The central body of a pool cleaning robot carries its groups in chlorinated water, 1,200 a year. Measured from the floor under its centre (x across, y lengthwise, z up, in mm), it takes a motor box on screws at (±112, ±26, 20); a filter tray, 273 × 189, that seats from below at z 17, with latch tongues resting at z 28; an 80 mm drive housing in each side at y 0, z 74; four posts a side, seated upright at x ±142, at y/z ±90/112 and ±60.6/74; four floats, 128 × 44 × 58, screwed down at (±72, ±124) with their middles at y ±114; 30 mm drain valves at (±139.8, ±76, 40); a 20 mm tether gland at (−141.7, −53, 121.5); a sensor at each end, on two screws at (±15, ±158, 125), its lead led up through a 12 mm grommet hole at (0, ±129, 116); and a dome on screws at (±167, ±161, 139.5). Rollers 105.5 across turn at y ±154.5, z 52, and the lifted robot hangs with 220 N on the dome's four screws.

So many seats on one body call for a moulding. I use ABS with 3 mm walls and 0.6° of draft, and slides form the holes in the side walls.

The rollers set the section. At axle height the end walls stand at y ±98.4, which leaves 3.3 mm to the foam. Above z 76 they lean outward over the rollers to a 3 mm shelf with its top at z 119, where the floats stand.

The side walls lean with their draft, so each post gets a raised pad that is flat and upright at x ±142. A 3 mm ledge round the open bottom seats the tray. Its tabs carry the motor box on two gussets each, and short ribs on it bear the latches.

Each dome screw pulls 55 N, 38 mm out from the tub's corner. A gusset 2.2 mm thick and 20 mm deep at its root takes that at under 16 MPa.

The part in build123d (millimetres):

```python
"""Chassis."""

import math
from build123d import *

WALL = 3  # moulded walls
SHEET = 2.5  # thermoformed walls
DRAFT = 0.6  # degrees
LEAN = math.tan(math.radians(DRAFT))
CORNER_R, THIN_CORNER_R, ROOT_R = WALL / 2, 1.2, 0.8  # inside corners of mouldings: between walls, between thinner ones, at ribs and bosses
SEAT_R = 0.5
PILOT, CLEAR = 3.4, 4.5  # holes for 4.2 mm screws for plastics
BOSS = 8.6
AXLE_Z = 52
TRACK_T = 4
TRACK_R = 46
TOOTH_H = 2.5
IDLER_Y, IDLER_D, IDLER_LIFT = 60.6, 40, 0.5  # tension wheels under the upper run
IDLER_Z = AXLE_Z + TRACK_R - TRACK_T / 2 - TOOTH_H + IDLER_LIFT - IDLER_D / 2
POST_SEAT = 142
POST_PAD = 22
POST_WASHER_D = 20
POST_Y = 90
POST_Z = 112
DRIVE_Z = 74
HOUSING_D = 80
TUB_X, TUB_Y, TUB_Z = 140, 98, 12  # outside, at its lower edge
TUB_KNEE, SHELF_Z, SHELF_Y, TUB_TOP_Y = 76, 116, 118, 141
LEDGE_Z, LEDGE_X, LEDGE_Y = 17, 129, 93
RIM_X, RIM_Y = 171.5, 166
RIM_GUSSET_T, RIM_GUSSET_TIP = 2.2, 9  # under the rim's corners; its depth at the screw's boss
FOOT_X, FOOT_Y, TAB_SIZE, GUSSET_H = 112, 26, (30, 20), 12  # the motor box's feet
VALVE_Y, VALVE_Z, VALVE_D, VALVE_X = 76, 40, 30, 139.8
TETHER_Y = -53
TETHER_Z = 121.5
GLAND_SEAT = POST_SEAT - 0.3
SPLIT_GLAND_D = 20
SPLIT_GLAND_FLATS = 24
FLOAT_X = 72
FLOAT_Y = 124
SENSOR_Y, SENSOR_PITCH, SENSOR_Z, SENSOR_HOLE_Y, GROMMET_HOLE = 158, 30, 125, 129, 12
LATCH_Z = 28
DECK_Z = 142
DECK_UNDER = DECK_Z - SHEET
DECK_SCREW = (167, 161)
SIDES = [Rot(0, 0, turn) * Plane.YZ.location for turn in (180, 0)]  # the robot's right (-x), its left


def pin(d, z0, z1, x=0, y=0, draft=DRAFT):
    """A boss or core pin, d across at z0, that tapers toward z1."""
    at = Plane((x, y, z0), z_dir=(0, 0, z1 - z0))
    tip = d / 2 - abs(z1 - z0) * math.tan(math.radians(draft))
    return Solid.make_cone(d / 2, tip, abs(z1 - z0), at) if draft else Solid.make_cylinder(d / 2, abs(z1 - z0), at)


def bore(d, z0, z1, x=0, y=0):
    return pin(d, z0, z1, x, y, 0)


def pad(length, width, r, z0, z1, x=0, y=0, draft=DRAFT):
    """A pad, rib or pocket with round corners, of that size at z0, that tapers toward z1."""
    less = abs(z1 - z0) * math.tan(math.radians(draft))
    with BuildPart() as part:
        for z, inset in ((z0, 0), (z1, less)):
            with BuildSketch(Plane((x, y, z))):
                if r:
                    RectangleRounded(length - 2 * inset, width - 2 * inset, max(r - inset, r / 2))
                else:
                    Rectangle(length - 2 * inset, width - 2 * inset)
        loft(ruled=True)
    return part.part


def edges_at(shape, z):
    """Those that lie in that level."""
    return shape.edges().filter_by(lambda e: all(abs((e @ t).Z - z) < 0.001 for t in (0, 0.3, 0.6)))


def rooted(rib, z, r=ROOT_R):
    """A rib or boss that stands or hangs on the level z, with its root rounded into that level."""
    box = rib.bounding_box()
    middle = box.center()
    with BuildPart() as part:
        add(rib)
        add(pad(box.size.X + 4 * r, box.size.Y + 4 * r, 0, z, z - math.copysign(1, middle.Z - z), middle.X, middle.Y, 0))
        fillet([e for face in part.faces() for root in face.inner_wires() for e in edges_at(root, z)], r)
        split(bisect_by=Plane.XY.offset(z), keep=Keep.TOP if middle.Z > z else Keep.BOTTOM)
    return part.part


def polar(r, degrees):
    return r * math.cos(math.radians(degrees)), r * math.sin(math.radians(degrees))


def circle_of(pcd, count=4, start=45):
    return [polar(pcd / 2, start + k * 360 / count) for k in range(count)]


def corners(x, y):
    return [(s * x, t * y) for s in (-1, 1) for t in (-1, 1)]


def tub_x(z):
    """The outside of the chassis's side wall at that height."""
    return TUB_X + (z - TUB_Z) * LEAN


def tub_body(inset):
    low, top = TUB_Z - inset, DECK_UNDER + inset
    side = [(TUB_Y - inset, low), (TUB_Y - inset + (TUB_KNEE - low) * LEAN, TUB_KNEE + inset / 5), (SHELF_Y - inset * 2 / 3, SHELF_Z + inset),
            (TUB_TOP_Y - inset, SHELF_Z + inset), (TUB_TOP_Y - inset + (top - SHELF_Z) * LEAN, top)]
    with BuildPart() as tub:
        with BuildSketch(Plane.YZ) as section:
            Polygon(*side, *[(-y, z) for y, z in side[::-1]], align=None)
            for (y, z), r in zip(side[1:4], (CORNER_R + inset, CORNER_R + inset, CORNER_R + WALL + 0.5 - inset)):
                fillet([section.vertices().sort_by_distance((s * y, z))[0] for s in (-1, 1)], r)
        extrude(amount=RIM_X, both=True)
        add(pad(2 * (tub_x(top) - inset), 2 * RIM_Y, 0, top, low), mode=Mode.INTERSECT)
        ends = tub.faces().sort_by(Axis.X)
        fillet([e for face in (ends[0], ends[-1]) for e in face.edges() if abs(e.center().Y) > 1], CORNER_R + WALL - inset)
    return tub.part


POST_PLACES = [(s * u, v) for u, v in ((POST_Y, POST_Z), (IDLER_Y, IDLER_Z)) for s in (1, -1)]


def wall_cores():
    """What the side cores form in each side wall."""
    near, far, sides = TUB_X - WALL - 0.5, TUB_X + 3, []
    for side in SIDES:
        cores = [bore(HOUSING_D + 0.3, near, far, 0, DRIVE_Z)] + [bore(5.3, near, far, u, v) for u, v in POST_PLACES]
        for s in (-1, 1):
            cores += [bore(VALVE_D + 1, VALVE_X, far, s * VALVE_Y, VALVE_Z), bore(5, near, far, s * VALVE_Y, VALVE_Z)]
            cores += [bore(6.5, near, far, s * VALVE_Y + u, VALVE_Z + v) for u, v in circle_of(17.5, 6, 0)]
        if side is SIDES[0]:
            cores += [bore(SPLIT_GLAND_D + 0.2, near, far, -TETHER_Y, TETHER_Z), bore(SPLIT_GLAND_FLATS + 0.5, GLAND_SEAT, far, -TETHER_Y, TETHER_Z)]
        sides.append([side * core for core in cores])
    return sides


def rim_gusset(x, y):
    """It ties the boss of a dome screw to the tub's corner, down to the shelf. The lifted robot hangs on these four bosses."""
    under = DECK_UNDER - WALL
    root = Vector(math.copysign(TUB_X - WALL, x), math.copysign(TUB_TOP_Y - WALL, y))
    span = Vector(x, y) - root
    with BuildPart() as gusset:
        add(rooted(pad(span.length, RIM_GUSSET_T, 0, under, SHELF_Z, span.length / 2), under))
        with BuildSketch(Plane.XZ):
            Polygon((0, SHELF_Z), (span.length, SHELF_Z), (span.length, under - RIM_GUSSET_TIP), align=None)
        extrude(amount=RIM_GUSSET_T, both=True, mode=Mode.SUBTRACT)
    return Plane(root, x_dir=span).location * gusset.part


under = DECK_UNDER - WALL
with BuildPart() as chassis:
    add(tub_body(0))
    add(pad(2 * RIM_X, 2 * RIM_Y, 6, DECK_UNDER, under))
    fillet(edges_at(chassis, under).filter_by(lambda e: abs((e @ 0.5).X) < POST_SEAT and abs((e @ 0.5).Y) < TUB_TOP_Y + 1), CORNER_R)
    add([rooted(pad(2, 24, 0, under, under - 9, x, s * (RIM_Y - 14)), under) for x in (-134, -90, -45, 45, 90, 134) for s in (-1, 1)])
    add([rooted(pad(31, 2, 0, under, under - 9, s * (RIM_X - 17.5), y), under) for y in (-130, -80, -25, 25, 80, 130) for s in (-1, 1)])
    add([pin(BOSS, under, under - 12, x, y) for x, y in corners(*DECK_SCREW)])
    add([rim_gusset(x, y) for x, y in corners(*DECK_SCREW)])
    add([rooted(pin(BOSS, under, SENSOR_Z, x, y), under) for x, y in corners(SENSOR_PITCH / 2, SENSOR_Y)])
    add([pin(BOSS, SHELF_Z, SHELF_Z - 12, x, y) for x, y in corners(FLOAT_X, FLOAT_Y)])
    add([side * pin(POST_PAD + 1, TUB_X, POST_SEAT, u, v, 15) for side in SIDES for u, v in POST_PLACES])
    add(SIDES[0] * pin(SPLIT_GLAND_FLATS + 0.5, TUB_X, GLAND_SEAT, -TETHER_Y, TETHER_Z, 15))
    add(rooted(pad(2 * POST_SEAT, 2 * POST_Y + POST_PAD + 4, 0, POST_Z + POST_WASHER_D / 2, under, draft=-DRAFT), under, CORNER_R))  # over the pads the wall is as thick as they are
    add(tub_body(WALL), mode=Mode.SUBTRACT)
    chamfer(chassis.faces().sort_by(Axis.Z)[0].inner_wires()[0].edges(), 1)
    with BuildSketch(Plane.XY.offset(LEDGE_Z)):  # ledge for the bottom plate, with tabs for the motor box
        RectangleRounded(2 * TUB_X - WALL, 2 * TUB_Y - WALL, CORNER_R + WALL / 2)
        RectangleRounded(2 * LEDGE_X, 2 * LEDGE_Y, 4, mode=Mode.SUBTRACT)
        with Locations(corners(FOOT_X + 8, FOOT_Y)):
            RectangleRounded(*TAB_SIZE, 4)
    extrude(amount=WALL)
    ledge, wall = LEDGE_Z + WALL, TUB_X - WALL + 1
    for z, r in ((LEDGE_Z, SEAT_R), (ledge, THIN_CORNER_R)):
        fillet(chassis.faces().filter_by(Plane.XY).sort_by_distance((FOOT_X, FOOT_Y, z))[0].outer_wire().edges(), r)
    with BuildPart():  # two gussets on each tab
        add([pad(2 * wall, 2.2, 0, ledge, ledge + GUSSET_H, 0, s * FOOT_Y + y) for s in (-1, 1) for y in (1.5 - TAB_SIZE[1] / 2, TAB_SIZE[1] / 2 - 1.5)])
        with BuildSketch(Plane.XZ):
            Polygon((-FOOT_X + 2, ledge), (FOOT_X - 2, ledge), (wall - 4, ledge + GUSSET_H), (4 - wall, ledge + GUSSET_H), align=None)
        extrude(amount=TUB_Y, both=True, mode=Mode.SUBTRACT)
    add([pad(wall - LEDGE_X, 2.4, 0, ledge, LATCH_Z, s * (wall + LEDGE_X) / 2, y) for s in (-1, 1) for y in (-8, 0, 8)])  # the latches lie on these ribs
    holes = [bore(CLEAR, LEDGE_Z, LEDGE_Z + WALL, x, y) for x, y in corners(FOOT_X, FOOT_Y)]
    holes += [pin(PILOT, DECK_UNDER, under - 10, x, y) for x, y in corners(*DECK_SCREW)] + [pin(PILOT, SENSOR_Z, DECK_UNDER - 2, x, y) for x, y in corners(SENSOR_PITCH / 2, SENSOR_Y)]
    holes += [pin(PILOT, SHELF_Z + WALL, SHELF_Z - 10, x, y) for x, y in corners(FLOAT_X, FLOAT_Y)]
    holes += [bore(GROMMET_HOLE, SHELF_Z, SHELF_Z + WALL, 0, s * SENSOR_HOLE_Y) for s in (-1, 1)]
    add(holes, mode=Mode.SUBTRACT)
    for cores in wall_cores():
        add(cores, mode=Mode.SUBTRACT)

result = chassis.part
```
